- Carries a bench robot's shoulder drive and houses its motor and cables. 400 a year, indoors.
- Datum: shoulder axis (x = y = 0, +x to the rear) and bench top (z = 0).
- Bench: M8 bolts at x −45 and 105, y ±75; 6 mm pins at x −20, y ±77.
- Drive flange: rim Ø124 × 8 with its top at z 160, spigot Ø96 × 10 below it, twelve M3 on a 116 mm circle, one 3 mm dowel at x −58. The motor under it is 60 mm square and reaches down to z 38.
- Two M8 stop screws in the top, 70 mm from the axis at ±33.5° from +x.
- Conduit gland M36 × 1.5 in the top at x 101.
- Rear panel 104 × 136 mm at x 130: M4 at y ±46, z 22 and 146. The bottom is closed by a 2 mm plate of 181 × 130 mm, from x −56 to 125, with four M3 at x −35 and 110, y ±59.
- One earth terminal, M4.
- Loads: 137 N m turning, 85 N m tilting, up to 24 kN on a stop screw in a crash.

The part is a hollow box with a round top, so I cast it in A356 in sand with a core and mill only the seats. From solid it would start as a 15 kg block.

Walls are 6 mm. Under the drive the roof is 22 mm thick, which leaves 14 mm below the flange's rim and gives the stop screws their full thread. Behind x 70 it thins to 10 mm, enough for the gland. The rear wall is 9 mm for the panel's M4 threads, round a window of 84 × 118 mm through which the cables are laid.

The body is 130 mm wide across its round front and 116 mm behind, and the foot 176 mm, so the bench bolts stand outside the walls and can be reached from above. Their seats are spot-faced, because the foot's top slopes by 1° of draft. The collar is Ø130 and leaves 2.8 mm round the sunk flange. An inside boss has a milled, bare seat for the earth lug.

The part in FreeCAD (millimetres):

```python
"""Base."""

import math
import FreeCAD as App
import Part
from FreeCAD import Vector

# holes are (at, way, d, depth, kind); kind: drill, flat, ream, tap (blind) or thread (through)
PITCH = {3: 0.5, 4: 0.7, 5: 0.8, 6: 1.0, 8: 1.25}
CLEAR = {3: 3.4, 4: 4.5, 5: 5.5, 8: 9.0}
LEAD_IN = 0.5
DRAFT = 1.0  # sand castings


def around(circle, count, start=0.0):
    return at_angles(circle / 2, [start + 360 * k / count for k in range(count)])


def at_angles(radius, angles):
    return [(radius * math.cos(math.radians(a)), radius * math.sin(math.radians(a))) for a in angles]


def grid(xs, half):
    return [(x, y) for x in xs for y in (-half, half)]


def from_top(spots, z, d, depth, kind="drill"):
    return [(x, y, z) for x, y in spots], (0, 0, -1), d, depth, kind


def from_below(spots, z, d, depth, kind="drill"):
    return [(x, y, z) for x, y in spots], (0, 0, 1), d, depth, kind


def slope(degrees):
    return math.tan(math.radians(degrees))


FOOT_FRONT, BASE_REAR, FOOT_HALF, FOOT_T, FOOT_CORNER = -63, 130, 88, 14, 15
BOLT_SQUARE, BOLT_FRONT, BOLT_SEAT = 150, -45, 12.4  # four M8 on 150 x 150
BASE_TOP, BOX_HALF, BOX_CORNER, BASE_EDGE, FOOT_FILLET = 160, 58, 4, 2, 3
COLLAR_R, COLLAR_Z, COLLAR_RUN, BELLY_SHIFT, HIP_X, HIP_BLEND = 65, 141, 16, 8, 9, 60
BASE_WALL, REAR_WALL, ROOF_T, LEDGE_Z, LEDGE_END = 6, 9, 10, 138, 70
WINDOW_HALF, WINDOW_Z, WINDOW_R = 42, (28, 146), 6
FLOOR_X, FLOOR_HALF, FLOOR_R, FLOOR_DEPTH = (-57, 126), 66, 10, 4
GLAND_AT = (101, 0)
GLAND_THREAD = 36
J1_STOP_R, J1_STOP_ANGLE = 70, 33.5
STOP_SCREW = 8
J1_FLANGE_D = 124
J1_SPIGOT_D = 96
J1_RIM_T = 8
J1_POCKET_D = J1_FLANGE_D + 0.4
BOLT_SPOTS = grid((BOLT_FRONT, BOLT_FRONT + BOLT_SQUARE), BOLT_SQUARE / 2)
J1_RIM_SPOTS = around(116, 12, 15)
J1_DOWEL_SPOT = [(-58, 0)]
J1_STOP_SPOTS = at_angles(J1_STOP_R, (-J1_STOP_ANGLE, J1_STOP_ANGLE))
FLOOR_SPOTS = grid((-35, 110), 59)
PANEL_SPOTS = grid((22, 146), 46)  # height, across
EARTH_BOSS_AT, EARTH_BOSS_W, EARTH_BOSS_Z, EARTH_SEAT_Z = (100, 43), 16, (26, 43), 28  # inside the wall; its seat is milled and left bare
EARTH_SEAT_ENDS = [(EARTH_BOSS_AT[0] + side * EARTH_BOSS_W / 2, EARTH_BOSS_AT[1] - 1) for side in (-1, 1)]
BASE_TOP_HOLES = [
    from_top(J1_RIM_SPOTS, BASE_TOP - J1_RIM_T, 3, 8.5, "tap"),
    from_top(J1_DOWEL_SPOT, BASE_TOP - J1_RIM_T, 3, 6, "ream"),
    from_top(J1_STOP_SPOTS, BASE_TOP, STOP_SCREW, BASE_TOP - LEDGE_Z, "thread"),
    from_top([GLAND_AT], BASE_TOP, GLAND_THREAD, ROOF_T, "thread"),
]
BASE_BOLT_SEATS = from_top(BOLT_SPOTS, FOOT_T + 2, 18, FOOT_T + 2 - BOLT_SEAT, "flat")
BASE_FOOT_HOLES = [
    from_below(BOLT_SPOTS, 0, CLEAR[8], FOOT_T + 1),
    from_below(grid((-20,), 77), 0, 6, 8, "ream"),  # 6 H7 locating holes
    from_below(FLOOR_SPOTS, FLOOR_DEPTH, 3, 5.5, "tap"),
]
BASE_JIG_HOLES = [
    ([(BASE_REAR, -y, z) for z, y in PANEL_SPOTS], (-1, 0, 0), 4, REAR_WALL, "thread"),
    from_below([EARTH_BOSS_AT], EARTH_SEAT_Z, 4, 9.5, "tap"),
]


def prism(wire, height):
    return Part.Face(wire).extrude(Vector(0, 0, height))


def round_along(solid, axis, radius):
    """Round the edges that run along the axis."""
    edges = [e for e in solid.Edges if e.tangentAt(e.FirstParameter).cross(axis).Length < 1e-6]
    return solid.makeFillet(radius, edges)


def bore(d, low, high):
    return Part.makeCylinder(d / 2, high - low, Vector(0, 0, low))


def lead_in(d, z):
    """The chamfer at the mouth of a bore that opens upward."""
    return Part.makeCone(d / 2, d / 2 + LEAD_IN, LEAD_IN, Vector(0, 0, z - LEAD_IN))


def drill(part, *groups):
    for at, way, d, depth, kind in groups:
        tools = []
        for spot in at:
            tools.append(Part.makeCylinder(d / 2, depth, Vector(*spot), Vector(*way)))
            if kind == "tap":
                tools.append(Part.makeCylinder((d - PITCH[d]) / 2, depth + 3 * PITCH[d], Vector(*spot), Vector(*way)))
        part = part.cut(tools)
    return part


def edges_at(part, z):
    return [e for e in part.Edges if all(abs(v.Z - z) < 1e-3 for v in e.Vertexes) and abs(e.CenterOfMass.z - z) < 1e-3]


def cutter_path(ends, width, z):
    a, b = [Vector(x, y, z) for x, y in ends]
    along = (b - a) * (width / 2 / (b - a).Length)
    across = Vector(-along.y, along.x, 0)
    return Part.Wire([
        Part.Arc(a + across, a - along, a - across).toShape(),
        Part.LineSegment(a - across, b - across).toShape(),
        Part.Arc(b - across, b + along, b + across).toShape(),
        Part.LineSegment(b + across, a + across).toShape(),
    ])


def base_plan(front_centre, z, inset=0, rear=BASE_REAR):
    """Round in front and boxed behind."""
    radius, half, blend = COLLAR_R - inset, BOX_HALF - inset, HIP_BLEND + inset
    # the hip blend touches the round and the side of the box
    rise = half + blend
    run = math.sqrt((radius + blend) ** 2 - rise ** 2)
    angle = math.atan2(rise, run)
    hip_mid = (angle + math.pi / 2) / 2
    blend_mid = angle / 2 + 1.25 * math.pi
    touch = (HIP_X + radius * math.cos(angle), radius * math.sin(angle))
    corner_mid = BOX_CORNER * (1 - math.sqrt(0.5))
    side = [
        [(front_centre, radius), (HIP_X, radius)],
        [(HIP_X, radius), (HIP_X + radius * math.cos(hip_mid), radius * math.sin(hip_mid)), touch],
        [touch, (HIP_X + run + blend * math.cos(blend_mid), rise + blend * math.sin(blend_mid)), (HIP_X + run, half)],
        [(HIP_X + run, half), (rear - BOX_CORNER, half)],
        [(rear - BOX_CORNER, half), (rear - corner_mid, half - corner_mid), (rear, half - BOX_CORNER)],
    ]
    path = [[(front_centre, radius), (front_centre - radius, 0), (front_centre, -radius)]]
    path += [[(x, -y) for x, y in piece] for piece in side]
    path += [[(rear, BOX_CORNER - half), (rear, half - BOX_CORNER)]]
    path += [piece[::-1] for piece in side[::-1]]
    edges = []
    for piece in path:
        points = [Vector(x, y, z) for x, y in piece]
        curve = Part.Arc(*points) if len(points) == 3 else Part.LineSegment(*points)
        edges.append(curve.toShape())
    return Part.Wire(edges)


def foot_slab():
    """The foot, its top falling to both sides with the draft."""
    nose = FOOT_FRONT - (FOOT_HALF - FOOT_CORNER) * slope(DRAFT)
    side = [(FOOT_FRONT, FOOT_HALF - FOOT_CORNER), (FOOT_FRONT + FOOT_CORNER, FOOT_HALF), (BASE_REAR, FOOT_HALF)]
    points = [(nose, 0)] + [(x, -y) for x, y in side] + side[::-1]
    slab = prism(Part.makePolygon([Vector(x, y, 0) for x, y in points + points[:1]]), FOOT_T + 2)
    corners = [e for e in slab.Edges if abs(e.Vertexes[0].Z - e.Vertexes[-1].Z) > 1 and abs(e.CenterOfMass.y) > 1]
    slab = slab.makeFillet(BOX_CORNER, corners)

    reach = FOOT_HALF + 10
    eaves, ridge = FOOT_T - 10 * slope(DRAFT), FOOT_T + FOOT_HALF * slope(DRAFT)
    gable = [(-reach, -10), (reach, -10), (reach, eaves), (0, ridge), (-reach, eaves), (-reach, -10)]
    roof = Part.Face(Part.makePolygon([Vector(-100, y, z) for y, z in gable])).extrude(Vector(300, 0, 0))
    return slab.common(roof)


def base_body():
    """The outside of the casting; it parts in the plane y = 0."""
    collar = prism(base_plan(0, COLLAR_Z), BASE_TOP - COLLAR_Z)
    collar = collar.makeFillet(BASE_EDGE, edges_at(collar, BASE_TOP))
    sections = [base_plan(BELLY_SHIFT * math.sin(k * math.pi / 12) ** 2, COLLAR_Z - COLLAR_RUN * k / 6) for k in range(7)]
    run_out = Part.makeLoft(sections, True, False, False, 8)  # the collar runs out in an S
    box = prism(base_plan(BELLY_SHIFT, 0), COLLAR_Z - COLLAR_RUN)

    slab = foot_slab()
    half = slab.fuse(prism(base_plan(BELLY_SHIFT, 0, rear=BASE_REAR + 20), FOOT_T + 2 * FOOT_FILLET))
    half = half.common(Part.makeBox(BASE_REAR - BOX_CORNER + 100, 100, 60, Vector(-100, 0, -10)))
    half = half.removeSplitter().Solids[0]
    tread = [f for f in half.Faces if f.BoundBox.ZMin > FOOT_T - 1 and f.BoundBox.ZMax < FOOT_T + 2][0]
    wall = [e for f in half.Faces if f.CenterOfMass.y > 1 and f.BoundBox.ZMax > FOOT_T + 3 for e in f.Edges]
    half = half.makeFillet(FOOT_FILLET, [e for e in tread.Edges if any(e.isSame(other) for other in wall)])
    foot = half.fuse(half.mirror(Vector(0, 0, 0), Vector(0, 1, 0))).removeSplitter()

    lower = box.fuse(foot).fuse(slab).removeSplitter()
    return lower.fuse([run_out, collar])


def base_room():
    """The hollow for motor and cables, with the rear window."""
    room = prism(base_plan(BELLY_SHIFT, 0, BASE_WALL, BASE_REAR - REAR_WALL), BASE_TOP - ROOF_T)
    room = room.cut(Part.makeBox(200, 200, 50, Vector(LEDGE_END - 200, -100, LEDGE_Z)))
    room = room.makeFillet(FOOT_FILLET, edges_at(room, BASE_TOP - ROOF_T))
    boss = cutter_path([EARTH_BOSS_AT, (EARTH_BOSS_AT[0], BOX_HALF)], EARTH_BOSS_W, EARTH_BOSS_Z[0])
    room = room.cut(prism(boss, EARTH_BOSS_Z[1] - EARTH_BOSS_Z[0]))
    window = Part.makeBox(REAR_WALL + 1, 2 * WINDOW_HALF, WINDOW_Z[1] - WINDOW_Z[0], Vector(BASE_REAR - REAR_WALL - 1, -WINDOW_HALF, WINDOW_Z[0]))
    return room.fuse(round_along(window, Vector(1, 0, 0), WINDOW_R))


body, room = base_body(), base_room()
base = body.cut(room)
floor = Part.makeBox(FLOOR_X[1] - FLOOR_X[0], 2 * FLOOR_HALF, FLOOR_DEPTH, Vector(FLOOR_X[0], -FLOOR_HALF, 0))
base = base.cut(round_along(floor, Vector(0, 0, 1), FLOOR_R))
base = base.cut(bore(J1_POCKET_D, BASE_TOP - J1_RIM_T, BASE_TOP))
base = base.cut(bore(J1_SPIGOT_D, LEDGE_Z, BASE_TOP))
base = base.cut(lead_in(J1_SPIGOT_D, BASE_TOP - J1_RIM_T))
base = base.cut(prism(cutter_path(EARTH_SEAT_ENDS, EARTH_BOSS_W, 0), EARTH_SEAT_Z))
base = drill(base, BASE_BOLT_SEATS, *BASE_TOP_HOLES, *BASE_FOOT_HOLES, *BASE_JIG_HOLES)

result = base
Part.show(result)
```
